A flat cooling coil of 9.53 mm stainless tube, about 0.5 kg, stands in a stirred bath of water, glycol or silicone oil at -40 to +200 °C, and two of these parts keep its turns apart and steady on the 304 tank floor. From that floor and the coil's upright mid-plane, eight level runs lie 18.7 mm in front, with centres 25.5 to 113 mm high, and seven lie 18.7 mm behind, 31.75 to 106.75 mm high, all at 12.5 mm pitch. The coil is already bent and in the tank when the part goes in from above, through the 28 mm between front and rear runs; 4,000 are needed a year.

The coil is closed, so the support must enter it narrow and then become wide. A flat comb does that: it goes down edgewise between the runs, and a quarter turn swings its two edges into them.

I laser-cut it from 1.21 mm stainless 304, which suits the bath and welds to the tank. The upright is 37.5 mm wide, so its edges lie on the tubes' centre lines. Eight half-round notches on one edge and seven on the other, offset by half a pitch, match the runs. They are 9.78 mm across, which leaves 0.12 mm round the tube. The teeth between them are 2.7 mm high and turn into gaps of 3 mm.

The upright is 121 mm high, 3 mm above the top run. A foot bent at its lower end gives a flat face to weld to the floor. It reaches 11.4 mm from the turning axis, and there is 14 mm of room on the way down.

The part in build123d (millimetres):

```python
"""Coil comb. Lowered into the coil edgewise and turned, it takes each turn in a notch; x runs from the coil's front runs to its rear ones."""

import math
from build123d import *

SHEET = 1.21
DECK_Z = 520
TANK_DEEP = 153
TANK_FLOOR = DECK_Z - TANK_DEEP
TUBE = 9.53
TUBE_R = 19
EVAPORATOR_TOP = 480
EVAPORATOR_PITCH = 12.5
EVAPORATOR_TURNS = 8
EVAPORATOR_SPAN = math.sqrt((2 * TUBE_R) ** 2 - (EVAPORATOR_PITCH / 2) ** 2)
COMB_FOOT = 12
X = Vector(1, 0, 0)
Y = Vector(0, 1, 0)
CUT = Mode.SUBTRACT
ON = (Align.CENTER, Align.CENTER, Align.MIN)
FROM_X_AXIS = (Align.CENTER, Align.MIN)


def facing(way, x, y, z):
    """A place whose z axis points that way."""
    return Plane((x, y, z), x_dir=Y if abs(way.X) else X, z_dir=way).location


def holes(places, d, reach=5):
    with Locations(*places):
        Cylinder(d / 2, 2 * reach, mode=CUT)


def flange(length, t, height=0, leg=None, angle=90):
    """A bend of radius t that starts on the x axis and rises toward +y, to a height or into the outline leg."""
    with BuildPart() as bent:
        with BuildSketch(Plane.XZ):
            Rectangle(length, t, align=FROM_X_AXIS)
        revolve(axis=Axis((0, 0, 2 * t), X), revolution_arc=angle)
        with BuildSketch(Pos(0, 0, 2 * t) * Rot(angle, 0, 0) * Pos(0, 0, -2 * t)):
            add(leg) if leg else Rectangle(length, height - 2 * t, align=FROM_X_AXIS)
        extrude(amount=t)
    return bent.part


def tray(w, d, t, left=0, right=0, front=0, back=0):
    """A sheet on z = 0 with flanges of these heights; w and d are taken over the flanges."""
    x0, x1, y0, y1 = (edge - math.copysign(2 * t, edge) * bool(h) for edge, h in ((-w / 2, left), (w / 2, right), (-d / 2, front), (d / 2, back)))
    x, y = (x0 + x1) / 2, (y0 + y1) / 2
    with BuildPart() as sheet:
        with Locations((x, y)):
            Box(x1 - x0, y1 - y0, t, align=ON)
        for height, at, turn, length in ((left, (x0, y), 90, y1 - y0), (right, (x1, y), -90, y1 - y0), (front, (x, y0), 180, x1 - x0), (back, (x, y1), 0, x1 - x0)):
            if height:
                add(Pos(*at) * Rot(0, 0, turn) * flange(length, t, height))
    return sheet.part


top = EVAPORATOR_TOP - TANK_FLOOR
notches = [facing(Y, (k % 2 - 0.5) * EVAPORATOR_SPAN, 0, top - k * EVAPORATOR_PITCH / 2) for k in range(2 * EVAPORATOR_TURNS - 1)]
with BuildPart() as comb:
    add(Pos(0, (SHEET - COMB_FOOT) / 2) * tray(EVAPORATOR_SPAN, COMB_FOOT, SHEET, back=top + 8))
    holes(notches, TUBE + 0.25)

result = comb.part
```
